A pallet car's deck has two chain strands, and this is the side of a strand that also stands on the car's frame. Heights are from the frame pads' top, lengths from the strand's middle. The pads take M12 bolts at 640 mm each way, 30 mm out from this side's inner face. A chain guide bar is welded to the inner face between 140 and 151 mm up, and the pallet's underside passes at 178 mm. The end heads are held by M8 screws at 778 mm each way, 54 and 113 mm up. Two shelves hang below, each on two M8 bolts 180 mm apart, centred 460 mm from the middle and also 30 mm out. With a pallet at the deck's end, the strand takes 5.9 kN, 210 mm beyond a frame bolt. The deck must be squared on the frame at assembly. 120 are made a year.

Side and foot are one sheet of S235, 4 thick, with a single bend, so the strand needs no separate feet. The upright is 163 high. It covers the guide bar and stays 15 below the pallet. At 1,600 long it ends 22 mm beyond the head screws' centres.

The end load gives 5.9 x 0.21 = 1.24 kN m. The upright alone, without its flange or the strand's other side, has a modulus of 4 x 163² / 6 = 17,700 mm³, so the stress is 70 MPa.

The 50 mm flange carries all the foot bolts on one line, 30 out. Its frame holes are 16 for M12 bolts, which lets the deck shift 2 each way while it is squared. The shelf and head holes are a plain 9.

Everything is laser cut flat before the bend. The piece is too long for the drum, so its edges are chamfered on the mill.

CAD program (build123d, mm):

```python
"""Strand foot plate: x runs along the strand from its middle, y up from the floor, with the frame pads' top at 377, and z out from the inner face."""

from build123d import *

GAUGE = 1280
FRAME_Z = 245
BEAM_H = 120
FRAME_TOP = FRAME_Z + BEAM_H
PAD_T = 12
DECK_HOLE = 16
STRAND_L, STRAND_Z, STRAND_TOP, STRAND_T = 1600, FRAME_TOP + PAD_T, 540, 4
FOOT_FLANGE, FOOT_BOLT = 50, 30
LOW_Y = 778
LOW_Z = 431
SPACER_Z = 490
SHELF_Y = 460
SHELF_HOLES = 180
X, Y, Z = Vector(1, 0, 0), Vector(0, 1, 0), Vector(0, 0, 1)
CLEAR = {3: 3.2, 4: 4.5, 5: 5.5, 6: 6.6, 8: 9, 10: 11, 12: 13.5, 16: 17.5}


def folded(points, thick, radius=None):
    """Section of a sheet whose right-hand face runs through the points, with its bends rounded."""
    radius, points = radius or thick, [Vector(p) for p in points]
    ways = [(b - a).normalized() for a, b in zip(points, points[1:])]
    lefts = [Z.cross(w) for w in [ways[0], *ways, ways[-1]]]
    other = [p + (a + b) * (thick / (1 + a.dot(b))) for p, a, b in zip(points, lefts, lefts[1:])]
    with BuildSketch(mode=Mode.PRIVATE) as section:
        Polygon(*points, *other[::-1], align=None)
        for k, (a, b) in enumerate(zip(ways, ways[1:]), 1):
            outside, inside = (points[k], other[k]) if a.cross(b).Z > 0 else (other[k], points[k])
            fillet(section.vertices().sort_by_distance(inside)[0], radius)
            fillet(section.vertices().sort_by_distance(outside)[0], radius + thick)
    return section.sketch


def angle_section(leg, upright, thick):
    """A folded angle: its outer corner at the origin, its legs along +x and +y."""
    return folded([(0, upright), (0, 0), (leg, 0)], thick)


def head_screws():
    return [(end * LOW_Y, z) for end in (-1, 1) for z in (LOW_Z, SPACER_Z)]


with BuildPart() as plate:
    with BuildSketch(Plane((0, STRAND_Z, 0), Y, X)):
        add(angle_section(STRAND_TOP - STRAND_Z, FOOT_FLANGE, STRAND_T))
    extrude(amount=STRAND_L / 2, both=True)
    with Locations(*head_screws()):
        Hole(CLEAR[8] / 2)
    with Locations(Plane.XZ), Locations((-GAUGE / 2, FOOT_BOLT), (GAUGE / 2, FOOT_BOLT)):
        Hole(DECK_HOLE / 2)
    with Locations(Plane.XZ), Locations((-SHELF_Y, FOOT_BOLT), (SHELF_Y, FOOT_BOLT)), GridLocations(SHELF_HOLES, 0, 2, 1):
        Hole(CLEAR[8] / 2)

result = plate.part
```
